The cap is the lower front of a robot vacuum's wheel module and carries the wheel arm's pivot. Datum: pivot axis, at the wheel's inboard face; x forward, y inboard, z up, in mm.

- Arm tube: on a 4 × 50 pin, y −19.5 to 10.8. Its 31 mm motor shroud swings up from x −20, z 7.5. Inboard of the shroud the 27.7 mm motor runs on, with its encoder and shaft, to y 21.6.
- Housing: sits on top at z 17.3 (rear), 22.5 (front corner), 18.5 (inboard leg) and 25.5 (plug). Its 2.2 mm screws come down at x/y −53.6/−42, 3/−22.6 and −26.3/28.2.
- Outline shared with the housing: front x 6.5, inboard y 34, outer radius 145 about −68/100.
- Chassis faces: z 6.5 at 10.3/−26.2 and, above 1.6 mm of housing, z 20.1 at −11.5/26.6. Captive 2.6 mm screws, waisted to 1.9.
- Plug card: 13.2 × 1.6, upright at 1/25.1, foot z 10.4, floating 0.3.
- Seven 0.9 mm wires to hold. A tongue of the housing, 1.6 wide, comes down on them to z 23.7 at 1.8/12.1.
- A cable to clip to the outside of the front wall, at y 2.5.

A dropped wheel knocks the pin forward with about 300 N. 500,000 a year.

The pivot blow and the crowd of upright features settle this piece. It is injection moulded in ABS and parted at z 4, level with a ledge. The walls are 2.1 mm there and thin both ways with draft.

Two knuckles stand 0.2 mm clear of the arm tube's ends. Each grips the pin for 4.5 mm and is wider beyond that; in the inboard one, the wide part leads the pin in. If one knuckle takes the whole blow, the pressure is 300/(4 × 4.5) = 17 MPa, which ABS bears. Side cores form both bores.

Screw bosses are 5.2 to 5.6 mm across with 1.75 mm pilots. The chassis lugs are 6.5 mm thick. A 2.1 mm land in each passes the screw's waist but not its thread, so the screw stays captive.

The card drops into two channels with 0.3 mm of float and stands on ribs that take the plugging force. The wires lie in a rib's 2 mm notch, where the housing's tongue clamps them into a height of 2.9 mm.

CAD program (CadQuery, mm):

```python
"""Cap."""

import math
import cadquery as cq

WALL = 1.6
DRAFT = 0.75
RIB = 1.2
LEAD = 0.3  # lead-in chamfers
PLAN_Z = 4  # the plan's sizes hold at this height, which is the cap's parting
SKIRT_Z = -2.5
REAR_X, FRONT_X, SIDE_Y = -114.5, 6.5, -0.2
RIM_CENTRE, RIM_R = (-68, 100), 145.4  # the outer wall follows the robot's rim
CREASE_X, CREASE_STEP = -42.3, 0.8
LEG_X = -32.5
LEG_Y = 34
LEG_CHAMFER = (4.5, 2.7)
WINDOW_AT, WINDOW_SIZE, WINDOW_R = (-25.5, 19.2), 12.2, 3.6
SPLIT_X, SPLIT_Z, CORNER_Z, LEG_SPLIT_Z, PLUG_SPLIT_Z = -56.5, 17.3, 22.5, 18.5, 25.5
SPLIT_STEPS = [(SPLIT_X, 12, -50, -10, SPLIT_Z), (1.3, 12, -50, -13, CORNER_Z),
               (LEG_X - 4, 12, -12, 40, LEG_SPLIT_Z), (-5.6, 12, 8, 40, PLUG_SPLIT_Z)]
CAP_WALL = 2.1  # at the parting; it thins both ways
CAP_FRONT_Z = 0
CAP_OPENING_Y, CAP_SILL = 20, (18.7, 1.5)  # the opening narrows to this y below this height
GROOVE_X, GROOVE_R, GROOVE_DEPTH = 0.7, 5, 1.2  # under the ledge, for the pivot pin's punch
TUB_R, TUB_Y = 16, 24.3
TUB_EDGE = [(LEG_X, -2.3), (-12, 6.8), (-6.5, 5.8)]
KNUCKLE_R, KNUCKLE_OUT_Y, KNUCKLE_IN_Y, KNUCKLE_NOSE_R = 4, -19.7, 11, 3.4
KNUCKLE_SLOTS_Y = (15, 20)
EAR_ROOT, EAR_W = (3.4, -24.3), 6
CLIP_Y, CLIP_W, CLIP_REACH, CLIP_Z = 2.5, 4, 4.4, (8.5, 13, 17.5)
EAR_POCKET, PIVOT_GRIP = [(4.3, -22.4), (4.9, -24.6)], 4.5
MOUNT_HEAD_D = 4.8
MOUNT_LUG, MOUNT_HOLE_D, MOUNT_LAND_D, MOUNT_LAND = 6.5, 2.8, 2.1, 1
FRONT_MOUNT = (10.3, -26.2, 0)
LEG_MOUNT = (-11.5, 26.6, LEG_SPLIT_Z - MOUNT_LUG)
TAP_PILOT_D, TAP_CLEAR_D, TAP_BOSS_D = 1.75, 2.4, 5
MID_SCREW = (-53.6, -42, 24)
CORNER_SCREW = (3, -22.6, 32.3)
WELL_SCREW = (-26.3, 28.2, 25)
CAP_SCREWS = [(MID_SCREW, SPLIT_Z), (CORNER_SCREW, CORNER_Z), (WELL_SCREW, LEG_SPLIT_Z)]  # each with the height of the joint
PIVOT_D = 4
PIVOT_PRESS = 0.05
MOTOR_AT = (-20, 7.5)
BOARD_T = 1.6
CARD_AT = (1, 25.1, 33.8)  # middle of the tongue's tip
CARD_W = 13.2
CARD_L = 23.4
CARD_TONGUE_L = 9.1
CARD_FLOAT = 0.3
CARD_LIP, CARD_LEAD = 0.7, 0.7  # the channels' hold on the card's edges, and their lead-in
GRIP_AT, GRIP_EYE = (1.8, 12.1, 20.8), (2, 2.9)  # the floor of the cap's notch; the housing's tongue squeezes the seven wires into this eye
GRIP_PRONG = 1.4


def polar(radius, angle, centre=(0, 0)):
    return centre[0] + radius * math.cos(math.radians(angle)), centre[1] + radius * math.sin(math.radians(angle))


def bearing(start, end):
    return math.degrees(math.atan2(end[1] - start[1], end[0] - start[0]))


def lean(height, draft=DRAFT):
    return height * math.tan(math.radians(draft))


def oblong(x0, x1, y0, y1, grow=0):
    return [(x0 - grow, y0 - grow), (x1 + grow, y0 - grow), (x1 + grow, y1 + grow), (x0 - grow, y1 + grow)]


def shape(points, grow=0):
    """The outline with its sides moved out by grow and its corners kept sharp."""
    following = points[1:] + points[:1]
    area = sum(a[0] * b[1] - b[0] * a[1] for a, b in zip(points, following))
    out = math.copysign(1, area) * grow
    corners = []
    for a, b, c in zip(points[-1:] + points[:-1], points, following):
        before, after = bearing(a, b), bearing(b, c)
        reach = out / math.cos(math.radians((after - before) / 2))
        corners.append(polar(reach, (before + after) / 2 - 90, b))
    return corners


def prism(outline, base, end, draft=DRAFT, true_at=None):
    """The outline extruded from base to end. Its sides lean in toward end, or out if the draft is negative."""
    neutral = base if true_at is None else true_at
    way = math.copysign(1, end - base)
    first, last = [[(x, y, z) for x, y in shape(outline, lean(way * (neutral - z), draft))] for z in (base, end)]
    sides = [[a, b, d, c] for a, b, c, d in zip(first, first[1:] + first[:1], last, last[1:] + last[:1])]
    faces = [cq.Face.makeFromWires(cq.Wire.makePolygon([cq.Vector(p) for p in loop], close=True))
             for loop in (first, last, *sides)]
    return cq.Workplane(obj=cq.Solid.makeSolid(cq.Shell.makeShell(faces)))


def post(at, d, base, end, draft=DRAFT):
    """A round boss or core pin of diameter d at its base."""
    length = abs(end - base)
    return cq.Workplane(obj=cq.Solid.makeCone(d / 2, d / 2 - lean(length, draft), length,
                                              cq.Vector(at[0], at[1], base), cq.Vector(0, 0, math.copysign(1, end - base))))


def lead_in(at, d, mouth, way):
    """The chamfer at the mouth of a bore that runs up (way 1) or down (-1) from there."""
    return post(at, d + 2 * LEAD, mouth, mouth + way * 1.5 * LEAD, 45)


def slot(start, end, width, base, top, draft=DRAFT):
    """A slot-shaped prism of that width at its base."""
    middle = ((start[0] + end[0]) / 2, (start[1] + end[1]) / 2, base)
    return (cq.Workplane("XY", origin=middle)
            .slot2D(math.dist(start[:2], end[:2]) + width, width, bearing(start, end))
            .extrude(top - base, taper=draft))


def across(points, y0, y1):
    """A side view (x, z) extruded from y0 to y1."""
    return cq.Workplane("XZ", origin=(0, y1, 0)).polyline(points).close().extrude(y1 - y0)


def turned(profile):
    """A body of revolution about z through points (radius, height)."""
    return cq.Workplane("XZ").polyline(profile).close().revolve(360, (0, 0, 0), (0, 1, 0))


def long_leg(end, inset=0, draft=DRAFT):
    """The leg over wheel and arm, from the parting to end."""
    rear, front = [
        post(RIM_CENTRE, 2 * (radius - inset), PLAN_Z, end, draft)
        .intersect(prism(oblong(REAR_X, x, -60, SIDE_Y, -inset), PLAN_Z, end, draft))
        for x, radius in ((CREASE_X, RIM_R), (FRONT_X, RIM_R - CREASE_STEP))
    ]
    return rear.union(front)


def motor_leg(inset=0):
    return shape([(LEG_X, -9), (FRONT_X, -9), (FRONT_X, LEG_Y), (LEG_X + LEG_CHAMFER[0], LEG_Y), (LEG_X, LEG_Y - LEG_CHAMFER[1])], -inset)


def legs(end, inset=0, draft=DRAFT):
    """Both legs, from the parting to end."""
    return long_leg(end, inset, draft).union(prism(motor_leg(inset), PLAN_Z, end, draft))


def mount_hole(at):
    """The land that holds the screw's waist, and above it the room for its thread."""
    seat, top = at[2], at[2] + MOUNT_LUG
    bore, land = MOUNT_HOLE_D / 2, MOUNT_LAND_D / 2
    profile = [(0, seat), (land + 0.15, seat), (land, seat + 0.15), (land, seat + MOUNT_LAND), (bore, seat + MOUNT_LAND),
               (bore + 0.06, top - LEAD), (bore + LEAD, top), (0, top)]
    return turned(profile).translate((at[0], at[1], 0))


def side_window():
    half = WINDOW_SIZE / 2
    waist = SPLIT_Z - WINDOW_AT[1]
    outline = [(0.15 - half, -half), (half - 0.15, -half), (half, waist), (half - 0.15, half), (0.15 - half, half), (-half, waist)]
    window = across([(WINDOW_AT[0] + x, WINDOW_AT[1] + z) for x, z in outline], -50, -30)
    return window.edges("|Y").edges("<Z or >Z").fillet(WINDOW_R)


def cap_walls(end):
    return (legs(end)
            .cut(legs(end, CAP_WALL, -DRAFT))
            .cut(prism(oblong(-130, SPLIT_X - lean(SPLIT_Z - PLAN_Z), -60, 10), PLAN_Z, end, -DRAFT))
            .cut(prism(oblong(-60, -25, -15, CAP_OPENING_Y), PLAN_Z, end, -DRAFT)))


def tub(inset=0):
    """The shallow box under the motor's end; its floor is cut away beside the arm's shroud."""
    x, z = MOTOR_AT
    r = TUB_R - inset
    side = (cq.Workplane("XZ", origin=(0, 40, 0))
            .moveTo(LEG_X - 3, z - r).lineTo(x, z - r)
            .threePointArc(polar(r, -45, MOTOR_AT), (x + r, z))
            .lineTo(LEG_X - 3, z).close().extrude(52))
    if inset:
        plan = [(LEG_X - 2, -9), (0, -9), (0, TUB_Y - CAP_WALL), (LEG_X + CAP_WALL, TUB_Y - CAP_WALL), (LEG_X + CAP_WALL, CAP_OPENING_Y), (LEG_X - 2, CAP_OPENING_Y)]
    else:
        plan = [*TUB_EDGE, (TUB_EDGE[-1][0], KNUCKLE_IN_Y), (0, KNUCKLE_IN_Y), (0, TUB_Y), (LEG_X, TUB_Y)]
    return prism(plan, PLAN_Z, -12).intersect(side)


def knuckle(y0, y1):
    """The inboard one has a round nose."""
    corner = (FRONT_X, CAP_FRONT_Z)
    flank = bearing(polar(KNUCKLE_R, -60), corner)
    side = cq.Workplane("XZ", origin=(0, 40, 0)).moveTo(-KNUCKLE_R, 0)
    if y0 > 0:
        nose = (FRONT_X - KNUCKLE_NOSE_R - 0.1, 0)
        tangent = -math.degrees(math.acos((KNUCKLE_R - KNUCKLE_NOSE_R) / nose[0]))
        leave = flank - math.degrees(math.asin((FRONT_X - nose[0]) * math.sin(math.radians(flank)) / KNUCKLE_NOSE_R))
        side = (side.threePointArc(polar(KNUCKLE_R, (tangent - 180) / 2), polar(KNUCKLE_R, tangent))
                .lineTo(*polar(KNUCKLE_NOSE_R, tangent, nose))
                .threePointArc(polar(KNUCKLE_NOSE_R, (tangent + leave) / 2, nose), polar(KNUCKLE_NOSE_R, leave, nose)))
    else:
        leave = 2 * flank - 120  # where the flank comes out of the round
        side = side.threePointArc(polar(KNUCKLE_R, (leave - 180) / 2), polar(KNUCKLE_R, leave))
    side = (side.lineTo(*corner).lineTo(FRONT_X + 1, PLAN_Z)
            .lineTo(-KNUCKLE_R - lean(PLAN_Z), PLAN_Z).close().extrude(80))
    return legs(-10).intersect(prism(oblong(-10, 10, y0, y1), PLAN_Z, -10)).intersect(side)


def pivot_bore(start, way):
    """A knuckle's bore, from beside the arm outward: it grips the pin, then opens out. In the inboard one, that leads the pin in."""
    grip, end = (PIVOT_D - PIVOT_PRESS) / 2, 60
    lead = grip + 0.15
    profile = [(0, -0.5), (grip, -0.5), (grip, PIVOT_GRIP), (lead, PIVOT_GRIP + 0.5), (lead + lean(end), end), (0, end)]
    return turned(profile).rotate((0, 0, 0), (1, 0, 0), -90 * way).translate((0, start, 0))


def ear_pocket():
    """Cores out the corner where ear, knuckle and boss meet."""
    return slot(*EAR_POCKET, 2 + 2 * lean(PLAN_Z + 10), -10, PLAN_Z)


def head_well():
    """The well through which the leg's mounting screw is reached."""
    return post(LEG_MOUNT, MOUNT_HEAD_D + 0.5, LEG_MOUNT[2], -10, -DRAFT)


def clip():
    """The cable clip on the front wall."""
    root, knee, tip = CLIP_Z
    wall = FRONT_X + lean(root - PLAN_Z)
    out = FRONT_X + CLIP_REACH
    side = [(FRONT_X - 1, PLAN_Z), (FRONT_X, PLAN_Z), (wall, root), (out, knee - 1.5), (out - 0.1, tip), (out - 1.1, tip), (out - 1.3, knee + 0.6),
            (out - 2, knee), (FRONT_X - 1, knee)]
    return across(side, CLIP_Y - CLIP_W / 2, CLIP_Y + CLIP_W / 2)


def punch_groove(grow=0):
    y0, y1 = TUB_Y - grow, LEG_Y + 1 - 2 * grow
    return (cq.Workplane("XZ", origin=(0, y1, 0))
            .moveTo(GROOVE_X, PLAN_Z + GROOVE_DEPTH - GROOVE_R).circle(GROOVE_R + grow).extrude(y1 - y0))


def card_guides():
    """Two channels take the card's edges from above, with its float. It stands on ribs, which bear the push into the socket."""
    x, y, tip = CARD_AT
    near, far = y - CARD_W / 2, y + CARD_W / 2
    back, wall = x - BOARD_T / 2 - CARD_FLOAT - RIB, FRONT_X - 1
    foot, top = tip - CARD_L, tip - CARD_TONGUE_L
    room = oblong(x - BOARD_T / 2, x + BOARD_T / 2, near, far, CARD_FLOAT)
    guides = prism(oblong(back, wall, near - CARD_FLOAT - RIB, near + CARD_LIP), PLAN_Z, top, 0.5, true_at=top)
    guides = guides.cut(prism(room, foot, top, -0.5, true_at=top))
    for lip in (back, 2 * x - back - RIB):
        guides = guides.union(prism(oblong(lip, lip + RIB, far - CARD_LIP, LEG_Y - 1), PLAN_Z + 1, top, 0.5, true_at=top))
    for rest in (y, y + CARD_W / 4):
        guides = guides.union(prism(oblong(back + RIB, wall, rest - RIB / 2, rest + RIB / 2), PLAN_Z + 1, foot, 0.5, true_at=foot))
    guides = guides.cut(prism(room, top - CARD_LEAD, top + 1, -30))
    # the wires pass over the near channel's lowered back
    lowered, low = oblong(back - 1, x + BOARD_T / 2 + CARD_FLOAT, near - 3, near + 2), GRIP_AT[2] - 1
    guides = guides.cut(prism(lowered, low, top + 1, -0.5))
    return guides.cut(prism(room, low - CARD_LEAD, low + 1, -30).intersect(prism(lowered, foot, top, -0.5, true_at=low)))


def wire_grip():
    """The notched rib that the wires are laid in."""
    x, y, floor = GRIP_AT
    half = GRIP_EYE[0] / 2
    side = [(half, floor), (half + 0.05, PLUG_SPLIT_Z - 1), (half + 0.5, PLUG_SPLIT_Z)]
    notch = [*[(x + dx, z) for dx, z in side], *[(x - dx, z) for dx, z in reversed(side)]]
    grip = prism(oblong(x - half - GRIP_PRONG, FRONT_X - 1, y - WALL / 2, y + WALL / 2), PLAN_Z, PLUG_SPLIT_Z, 0.5, true_at=floor)
    return grip.cut(across(notch, y - WALL, y + WALL))


first_step, *other_steps = [prism(oblong(*step[:4]), -10, step[4], true_at=SPLIT_Z) for step in SPLIT_STEPS]
steps = first_step
for step in other_steps:
    steps = steps.union(step)
ledge = [(LEG_X, TUB_Y - CAP_WALL), (FRONT_X, TUB_Y - CAP_WALL), *motor_leg()[2:]]
lower_wall = (
    cap_walls(SKIRT_Z)
    .intersect(prism(oblong(-60, 20, -60, TUB_Y), PLAN_Z, SKIRT_Z))
    .cut(prism(oblong(-60, -20, 0, 40), PLAN_Z, SKIRT_Z, -DRAFT))
)
cap = (
    cap_walls(PLUG_SPLIT_Z)
    .intersect(steps)
    .cut(side_window())
    .union(lower_wall)
    .cut(prism(oblong(-1, 12, -30, 40), CAP_FRONT_Z, -10, 0))
    .union(prism(ledge, PLAN_Z, PLAN_Z + WALL))
    .union(tub().cut(tub(WALL - 0.1)))
    .union(prism(oblong(LEG_X - 1, LEG_X + CAP_WALL, CAP_SILL[0], CAP_OPENING_Y + 1), -10, CAP_SILL[1], true_at=CAP_SILL[1]).intersect(tub()))
    .union(punch_groove(WALL).intersect(prism(oblong(-10, FRONT_X - 1, TUB_Y - 1, LEG_Y - 1), PLAN_Z + 0.5, PLAN_Z + 5)))
    .union(knuckle(-40, KNUCKLE_OUT_Y))
    .union(knuckle(KNUCKLE_IN_Y, TUB_Y))
    .union(prism(oblong(TUB_EDGE[-1][0], -KNUCKLE_R + 1, KNUCKLE_IN_Y, TUB_Y), PLAN_Z, 1.2).cut(tub(WALL - 0.1)))
)
for y in KNUCKLE_SLOTS_Y:
    cap = cap.cut(prism(oblong(PIVOT_D / 2 + 1.2, 8, y - 1.4, y + 1.4), PLAN_Z - WALL, -10, -DRAFT))
# front ear and cable clip
cap = (
    cap.union(slot(EAR_ROOT, FRONT_MOUNT, EAR_W, PLAN_Z, FRONT_MOUNT[2]))
    .union(slot(EAR_ROOT, FRONT_MOUNT, EAR_W, PLAN_Z, FRONT_MOUNT[2] + MOUNT_LUG))
    .union(clip())
)
# screw bosses
cap = (
    cap.union(post(MID_SCREW, TAP_BOSS_D + 0.6, PLAN_Z, SPLIT_Z))
    .union(post(MID_SCREW, TAP_BOSS_D + 0.6, PLAN_Z, SKIRT_Z))
    .union(post(CORNER_SCREW, TAP_BOSS_D + 0.2, PLAN_Z, CORNER_Z))
    .union(post(WELL_SCREW, TAP_BOSS_D + 0.4, PLAN_Z + 1, LEG_SPLIT_Z))
)
for wall in ((LEG_X + CAP_WALL - 0.5, WELL_SCREW[1]), (WELL_SCREW[0], LEG_Y - CAP_WALL + 0.5)):
    cap = cap.union(slot(WELL_SCREW, wall, RIB + 0.2, PLAN_Z + 1, LEG_SPLIT_Z - 1, 0.5))
cap = (
    cap.union(post(LEG_MOUNT, MOUNT_HEAD_D + 3.2, PLAN_Z, LEG_MOUNT[2] + WALL))
    .union(post(LEG_MOUNT, MOUNT_HEAD_D + 0.9, LEG_MOUNT[2], LEG_SPLIT_Z))
    .cut(head_well())
    .cut(ear_pocket())
    .union(card_guides())
    .union(wire_grip())
)
# holes
cap = cap.cut(punch_groove()).cut(mount_hole(FRONT_MOUNT)).cut(mount_hole(LEG_MOUNT))
for screw, top in CAP_SCREWS:
    cap = cap.cut(post(screw, TAP_PILOT_D, top, max(PLAN_Z + WALL, top - 15.5), 0.5))
    cap = cap.cut(lead_in(screw, TAP_PILOT_D, top, -1))
cap = (
    cap.cut(post(MID_SCREW, TAP_CLEAR_D, SKIRT_Z, PLAN_Z))
    .cut(pivot_bore(KNUCKLE_IN_Y, 1))
    .cut(pivot_bore(KNUCKLE_OUT_Y, -1))
)

result = cap
```
